- Upper half of a snake robot's head; it must come off without disturbing a lead.
- Datum: rear yaw axis at x = 0; seam to the lower half at z = 0. M3 screws rise from that half at x = 102, y = ±37. At x = 72 it has a tapered 4 mm dowel, 4 mm high, at y = 43, and a 4.6 mm hole, 5 mm deep, at y = -43.
- Rear: the driven disc's face lies at z = 28.5, with a 9.8 mm pilot, 5 mm high, and eight M2.5 threads on a 21 mm circle. It delivers 8.3 N m.
- The neck behind, 52 mm high and 56 wide, swings 90° each way; its nose reaches x = 15.
- Front: wheel legs seat at y = ±36 about an axis at x = 160. Each has four M2.5 screws on a 21 mm circle at 45°, two of them above the seam.
- Inside: plugs reach z = 27.2; the camera fills x = 126 to 149 and 21 mm each way, and needs an open view.
- Dry rooms; two a year.

The lid must lift off freely, so it carries no boards and no lead is tied to it. It is a sculpted shell needed twice a year, which makes printing in PA12 the obvious way.

The basic wall is 2.5 mm. The rear ear thickens to 7.5 mm, and its reamed 3.6 mm holes take screw shoulders over 5 mm of depth. Eight of them share 8.3 N m at 99 N each, or 5.7 MPa on the nylon.

The rear mouth is 38 mm deep, a half ellipse of 40.5 mm cut off square; that clears the neck and blunts an edge that would otherwise run out thin. The front is cut open round the camera and leaves half an ear on each side, which the legs' screws clamp.

A tapered dowel and a hole locate the seam. Two 4 mm holes, 7.5 mm deep, take threaded inserts for the closing screws from below.

The model, in FreeCAD:

```python
"""Head top. A plain lid: no lead is fast to it."""

import math

import FreeCAD as App
import Part
from FreeCAD import Vector

LINK = 160
SERVO_W = 47
DISC_T = 4.7
DISC_GAP = 0.3
BOLT_CIRCLE = 21
BOLTS = 8
BOLT_HOLE = 2.7
BOLT_SINK = 5.4
FIT_HOLE = 3.6
EAR_SHOULDER = 5
WALL, EAR_WALL, LEAD_IN = 2.5, 1, 0.5
FAR = 70  # reaches past every shell
EAR_D, EAR_HOLE, EAR_OUT, EAR_RUN_OUT = 30, 10, 36, 5.5
EAR_IN = SERVO_W / 2 + DISC_GAP + DISC_T
EAR_SEAT = EAR_IN + EAR_SHOULDER
MOUTH_Z = 32
FORK_EDGE = [(7, 17.5), (14, 23.5), (24, 31.5), (38, 42)]  # seen along the fork's axis, from the ear outward
PRINT_PLAY = 0.3
LEG_HUB = 32
HEAD_ROWS = [
    (-18, 37, 37.5, 3.2, 2), (0, 38.5, 37, 3.2, 2), (18, 41, 37.8, 3.1, 2), (38, 45.3, 43, 2.5, 2),
    (59, 48.4, 47.9, 2.1, 2), (80, 49.3, 49.3, 2, 2), (101, 47.9, 48.4, 2, 2.1), (122, 43, 45.3, 2, 2.5),
    (142, 37.8, 41, 2, 3.1), (160, 37, 38.5, 2, 3.2), (178, 37.5, 37, 2, 3.2),
]
HEAD_MOUTH_X = 40.5  # half the ellipse's length, of which the mouth takes 38: it blunts the inner side of the fork's edge, which would run out to nothing
JAW_X, JAW_END, JAW_W = 98, 165, 64  # the front fork's opening, seen from above
JAW_EDGE = [(153, 17.5), (146, 23.5), (136, 49)]  # its edge, seen from the side, from the ear back
DOWEL_X, DOWEL_Y, DOWEL_D, DOWEL_BOSS = 72, 43, 4, 9
HEAD_TIE_X = 102
HEAD_TIE_Y = 37
HEAD_TIE_BOSS = 10
INSERT_D = 4
INSERT_HOLE_DEPTH = 7.5


def spline(points, start, end):
    """An edge through the points, with the given directions at its ends."""
    curve = Part.BSplineCurve()
    curve.interpolate(Points=points, InitialTangent=start, FinalTangent=end)
    return curve.toShape()


def clamped_spline(points, start, end):
    """A cubic edge through the points, with exactly the given derivatives at its ends."""
    n = len(points) - 1
    knots = [0.0]
    for p, q in zip(points, points[1:]):
        knots.append(knots[-1] + p.distanceToPoint(q))
    u = [knots[0]] * 3 + knots + [knots[-1]] * 3
    first = points[0] + start * ((knots[1] - knots[0]) / 3)
    last = points[-1] - end * ((knots[-1] - knots[-2]) / 3)

    # each inner point is a weighted mean of three poles: a tridiagonal system
    sweep = [(first, 0.0)]
    for i in range(1, n):
        k = i + 3
        a = (u[k + 1] - u[k]) ** 2 / ((u[k + 1] - u[k - 1]) * (u[k + 1] - u[k - 2]))
        c = (u[k] - u[k - 1]) ** 2 / ((u[k + 1] - u[k - 1]) * (u[k + 2] - u[k - 1]))
        e, f = sweep[-1]
        pivot = 1 - a - c - a * f
        sweep.append(((points[i] - e * a) * (1 / pivot), c / pivot))
    poles = [points[-1], last]
    for e, f in reversed(sweep[1:]):
        poles.append(e - poles[-1] * f)
    poles += [first, points[0]]
    poles.reverse()

    curve = Part.BSplineCurve()
    curve.buildFromPolesMultsKnots(poles, [4] + [1] * (n - 1) + [4], knots, False, 3)
    return curve.toShape()


def half_section(x, width, height, top, side, drop=0):
    """The upper half of a shell's outline across x; it reaches `drop` below the split."""
    points = []
    for k in range(17):
        cos, sin = math.cos(k * math.pi / 16), math.sin(k * math.pi / 16)
        power = top * sin**2 + side * cos**2
        radius = (abs(cos / width) ** power + abs(sin / (height + drop)) ** power) ** (-1 / power)
        points.append(Vector(x, radius * cos, radius * sin - drop))
    outline = clamped_spline(points, Vector(0, 0, 1), Vector(0, 0, -1))
    return Part.Wire([outline, Part.LineSegment(points[-1], points[0]).toShape()])


def outside(rows):
    return [half_section(*row) for row in rows]


def inside(rows):
    """The same sections, one wall further in; the wall is thicker where it flattens into an ear."""
    sections = []
    for k, (x, width, height, top, side) in enumerate(rows):
        before, after = rows[max(k - 1, 0)], rows[min(k + 1, len(rows) - 1)]
        slope = math.atan2(after[2] - before[2], after[0] - before[0])
        wall = WALL * math.cos(slope)
        width, height = width - wall - EAR_WALL * (side - 2), height - wall - EAR_WALL * (top - 2)
        sections.append(half_section(x + WALL * math.sin(slope), width, height, top, side, drop=1))
    return sections


def loft(sections):
    return Part.makeLoft(sections, True, False, False, 8)


def ear_core():
    """The round column that is left standing for an ear whose axis is z."""
    return Part.makeCylinder(EAR_D / 2, FAR, Vector(0, 0, EAR_IN))


def at_front(shape):
    """The shape of an ear whose axis is z, placed at both front ears."""
    return [
        shape.rotated(Vector(0, 0, 0), Vector(1, 0, 0), 90 * side).translated(Vector(LINK, 0, 0))
        for side in (1, -1)
    ]


def boss(x, y, width, height):
    """A column from the side wall inward, with its round end about (x, y)."""
    r = width / 2
    side = math.copysign(1, y)
    start, end = Vector(x - r, y, -height), Vector(x + r, y, -height)
    far = y + side * 2 * width
    arc = Part.Arc(start, Vector(x, y - side * r, -height), end).toShape()
    sides = Part.makePolygon([end, Vector(x + r, far, -height), Vector(x - r, far, -height), start])
    return Part.Face(Part.Wire([arc] + sides.Edges)).extrude(Vector(0, 0, 2 * height))


def fork_mouth():
    """What is cut away behind and beside an ear, to let the neck behind the head swing."""
    ellipse = Part.Face(Part.Wire([Part.Ellipse(Vector(0, 0, 0), HEAD_MOUTH_X, MOUTH_Z).toShape()]))
    ellipse = ellipse.rotated(Vector(0, 0, 0), Vector(1, 0, 0), 90).translated(Vector(0, -FAR, 0))
    mouth = ellipse.extrude(Vector(0, 2 * FAR, 0))
    half = FORK_EDGE[-1][0]
    mouth = mouth.common(Part.makeBox(2 * half, 2 * FAR, 2 * FAR, Vector(-half, -FAR, -FAR)))
    mouth = mouth.cut(ear_core())

    r = EAR_D / 2
    back, beside = Vector(-r, 0, -1), Vector(0, r, -1)
    ear = Part.Arc(back, Vector(-r * math.sqrt(0.5), r * math.sqrt(0.5), -1), beside).toShape()
    points = [beside] + [Vector(x, y, -1) for x, y in FORK_EDGE]
    edge = spline(points, Vector(1, 0, 0), Vector(1, 0.75, 0))
    rest = Part.makePolygon([points[-1], Vector(half, FAR, -1), Vector(-FAR, FAR, -1), Vector(-FAR, 0, -1), back])
    cheek = Part.Face(Part.Wire([ear, edge] + rest.Edges)).extrude(Vector(0, 0, FAR))
    cheeks = cheek.fuse(cheek.mirror(Vector(0, 0, 0), Vector(0, 1, 0))).removeSplitter()
    return mouth.fuse(cheeks).removeSplitter()


def ear_holes(bolt_hole=FIT_HOLE):
    """Flat, pilot hole and the ring of counterbored holes of an ear whose axis is z."""
    flat = LEG_HUB / 2 + PRINT_PLAY
    profile = Part.makePolygon([
        Vector(-flat, -LEG_HUB, EAR_OUT),
        Vector(flat, -LEG_HUB, EAR_OUT),
        Vector(LEG_HUB, -LEG_HUB, EAR_OUT + EAR_RUN_OUT),
        Vector(-LEG_HUB, -LEG_HUB, EAR_OUT + EAR_RUN_OUT),
        Vector(-flat, -LEG_HUB, EAR_OUT),
    ])
    holes = Part.Face(profile).extrude(Vector(0, 2 * LEG_HUB, 0))
    tools = [
        Part.makeCylinder(EAR_HOLE / 2, EAR_OUT - EAR_IN, Vector(0, 0, EAR_IN)),
        Part.makeCone(EAR_HOLE / 2 + LEAD_IN, EAR_HOLE / 2, LEAD_IN, Vector(0, 0, EAR_IN)),
    ]
    bolt = Part.makeCylinder(bolt_hole / 2, EAR_SHOULDER, Vector(BOLT_CIRCLE / 2, 0, EAR_IN))
    sink = Part.makeCylinder(BOLT_SINK / 2, EAR_OUT - EAR_SEAT, Vector(BOLT_CIRCLE / 2, 0, EAR_SEAT))
    for k in range(BOLTS):
        for tool in (bolt, sink):
            tools.append(tool.rotated(Vector(0, 0, 0), Vector(0, 0, 1), 360 * k / BOLTS))
    return holes.multiFuse(tools).removeSplitter()


def head_half():
    """Half the head's spindle, with an ear behind and two half ears in front."""
    front = at_front(ear_core())

    room = loft(inside(HEAD_ROWS))
    for ear in [ear_core()] + front:
        room = room.cut(ear)
    for side in (1, -1):
        room = room.cut(boss(DOWEL_X, side * DOWEL_Y, DOWEL_BOSS, DOWEL_BOSS))
        room = room.cut(boss(HEAD_TIE_X, side * HEAD_TIE_Y, HEAD_TIE_BOSS, FAR))

    ellipse = Part.Ellipse(Vector(JAW_END, 0, -FAR), JAW_END - JAW_X, JAW_W / 2).toShape()
    jaw = Part.Face(Part.Wire([ellipse])).extrude(Vector(0, 0, 2 * FAR))
    for ear in front:
        jaw = jaw.cut(ear)
    r = EAR_D / 2
    low, high = Vector(LINK, -FAR, -r), Vector(LINK, -FAR, r)
    arc = Part.Arc(low, Vector(LINK + r, -FAR, 0), high).toShape()
    points = [high] + [Vector(x, -FAR, z) for x, z in JAW_EDGE]
    edge = spline(points, Vector(-1, 0, 0), Vector(-0.2, 0, 1))
    rest = Part.makePolygon([points[-1], Vector(LINK + FAR, -FAR, FAR), Vector(LINK + FAR, -FAR, -r), low])
    opening = Part.Face(Part.Wire([arc, edge] + rest.Edges)).extrude(Vector(0, 2 * FAR, 0))
    jaw = jaw.fuse(opening).removeSplitter()

    shell = loft(outside(HEAD_ROWS))
    for tool in [room, fork_mouth(), jaw, ear_holes()] + at_front(ear_holes(BOLT_HOLE)):
        shell = shell.cut(tool)
    dowel = Part.makeCone(DOWEL_D / 2 - PRINT_PLAY, DOWEL_D / 2, DOWEL_D, Vector(DOWEL_X, -DOWEL_Y, -DOWEL_D))
    shell = shell.fuse(dowel).removeSplitter()
    return shell.cut(Part.makeCylinder(DOWEL_D / 2 + PRINT_PLAY, DOWEL_D + 1, Vector(DOWEL_X, DOWEL_Y, 0)))


top = head_half()
for y in (-HEAD_TIE_Y, HEAD_TIE_Y):
    top = top.cut(Part.makeCylinder(INSERT_D / 2, INSERT_HOLE_DEPTH, Vector(HEAD_TIE_X, y, 0)))

result = top.removeSplitter()
Part.show(result)
```
